Design the lever that the fingers squeeze on a caulking gun. The datum is its pivot, with the lever's long axis upright.

It turns through 42 degrees on a cast hub, 11.4 mm wide and 11 mm across, that must stay free between its sides. A second cross pin, 3.1 mm forward and 16.2 mm up, pushes a plate 11.2 mm wide with 1,019 N when its leverage is greatest, at 16.5 mm. The pull at the lower tip may be 180 N at most, and the tip may lie up to 120 mm from the pivot. The pivot then carries about 1.2 kN.

Both pins are the same rivet: a 5.7 mm knurl under the head, a shoulder 14.1 mm from the head, and a tail that swells to 4 mm. A stop on the body, 11 mm wide, enters from behind and must meet the lever's inside about 19 mm forward and 12 to 18 mm down. Outdoor use, bare hands; 100,000 a year.

The tip needs a leverage of at least 1,019 x 16.5 / 180 = 93 mm. I make it about 109 mm, which brings the pull down to 154 N.

A channel that is open to the rear gives the fingers a closed front and lets the stop inside. It is pressed from 1.9 mm S355 in its cold-forming grade and powder coated. Where the fingers pull, it is 18.5 mm wide with edges rounded to 8.5 mm. The stop bears on the flanks of that rounding, which are stiffer than the middle of the front.

Between 14 and 10 mm below the pivot the sides step in to 16 mm overall. That leaves 12.2 mm inside, so the hub keeps 0.8 mm of side play, with room for the coating.

The near side has 5.6 mm holes that grip the knurls, and the far side has 4 mm holes that the shoulders bear against. All are pierced in line after forming. At the pivot the far hole sees 600 / (4 x 1.9) = 79 MPa.

The part in FreeCAD (millimetres):

```python
"""Trigger."""

import FreeCAD as App
import Part
from FreeCAD import Vector
from math import cos, radians, sin, tan

THROUGH = 60  # reach of the solids that only trim
TRIGGER_T = 1.9
RAKE = 20
ARM, ARM_LEAN = 16.5, 9  # from the pivot to the rivet that drives: 6.6 to 1 at the trigger's tip
TRIGGER_HOLES = [(0, 0), (ARM * sin(radians(ARM_LEAN - RAKE)), ARM * cos(radians(ARM_LEAN - RAKE)))]
TRIGGER_W, SPINE_R, CHEEKS_W = 18.5, 8.5, 16
JOGGLE, JOGGLE_R = (-14, -10), 4
CHANNEL_BACK, CHANNEL_LOW, CHANNEL_HIGH = 14, -110, 26
SPINE = [(-27, CHANNEL_HIGH, 0), (-19.5, -37, 70), (-25.5, -64, 60), (-27, -87, 80), (-35, CHANNEL_LOW, 0)]
TRIGGER_FRONT = [(TRIGGER_W / 2, CHANNEL_LOW, 0), (TRIGGER_W / 2, JOGGLE[0], JOGGLE_R),
                 (CHEEKS_W / 2, JOGGLE[1], JOGGLE_R), (CHEEKS_W / 2, CHANNEL_HIGH, 0)]
TRIGGER_SIDE = [(-36, -105, 0), (-28, -103, 10), (-16, -92.5, 18), (-11, -55, 200), (-6.5, -31.5, 45), (11, -3, 18), (6, 15.5, 20),
                (-5.5, 24, 5), (-10, 13, 15), (-8.5, -9, 6), (-17.5, -9, 1.5), (-27.5, -21, 0), (-36, -21, 0)]
KNURL_HOLE = 5.6
TAIL_HOLE = 4


def outline(corners, inset=0):
    """A face through corners (x, y, radius), drawn in by inset."""
    points = [Vector(x, y, 0) for x, y, _ in corners]
    bends = []
    for i, (_, _, radius) in enumerate(corners):
        corner = points[i]
        back = (points[i - 1] - corner).normalize()
        ahead = (points(i + 1) if callable(points) else points[(i + 1) % len(points)]) - corner
        ahead.normalize()
        half_angle = back.getAngle(ahead) / 2
        reach = radius / tan(half_angle)
        middle = corner + (back + ahead).normalize() * (radius / sin(half_angle) - radius)
        bends.append((corner + back * reach, middle, corner + ahead * reach))
    edges = []
    for i, (start, middle, end) in enumerate(bends):
        edges.append(Part.LineSegment(bends[i - 1][2], start).toShape())
        if corners[i][2]:
            edges.append(Part.Arc(start, middle, end).toShape())
    face = Part.Face(Part.Wire(edges))
    if inset:
        face = face.makeOffset2D(-inset)
    return face


def both_sides(corners):
    return corners + [(-x, y, radius) for x, y, radius in corners[::-1]]


def extrude_both(face, reach):
    return face.translated(Vector(0, 0, -reach)).extrude(Vector(0, 0, 2 * reach))


def trigger_form(inset):
    """The solid inside the trigger's outer skin (inset 0) or inner skin (inset TRIGGER_T), before the rim is trimmed."""
    half_width = TRIGGER_W / 2 - inset
    channel = [*SPINE, (CHANNEL_BACK, CHANNEL_LOW, 0), (CHANNEL_BACK, CHANNEL_HIGH, 0)]
    form = extrude_both(outline(channel, inset), half_width)
    spine_edges = [e for e in form.Edges if e.BoundBox.XMax < 0 and e.BoundBox.ZLength < 1]
    form = form.makeFillet(SPINE_R - inset, spine_edges)
    # The cheeks step in to the body's hub
    front = extrude_both(outline(both_sides(TRIGGER_FRONT), inset), THROUGH)
    front = front.rotated(Vector(0, 0, 0), Vector(0, 1, 0), 90)
    return form.common(front)


side_form = extrude_both(outline(TRIGGER_SIDE), THROUGH)
trigger = trigger_form(0).common(side_form).cut(trigger_form(TRIGGER_T))

# The rivets' knurls sit in the near cheek; their shoulders bear on the far one
for d, side in ((KNURL_HOLE, 1), (TAIL_HOLE, -1)):
    for x, y in TRIGGER_HOLES:
        trigger = trigger.cut(Part.makeCylinder(d / 2, THROUGH, Vector(x, y, 0), Vector(0, 0, side)))

result = trigger.removeSplitter()
Part.show(result)
```
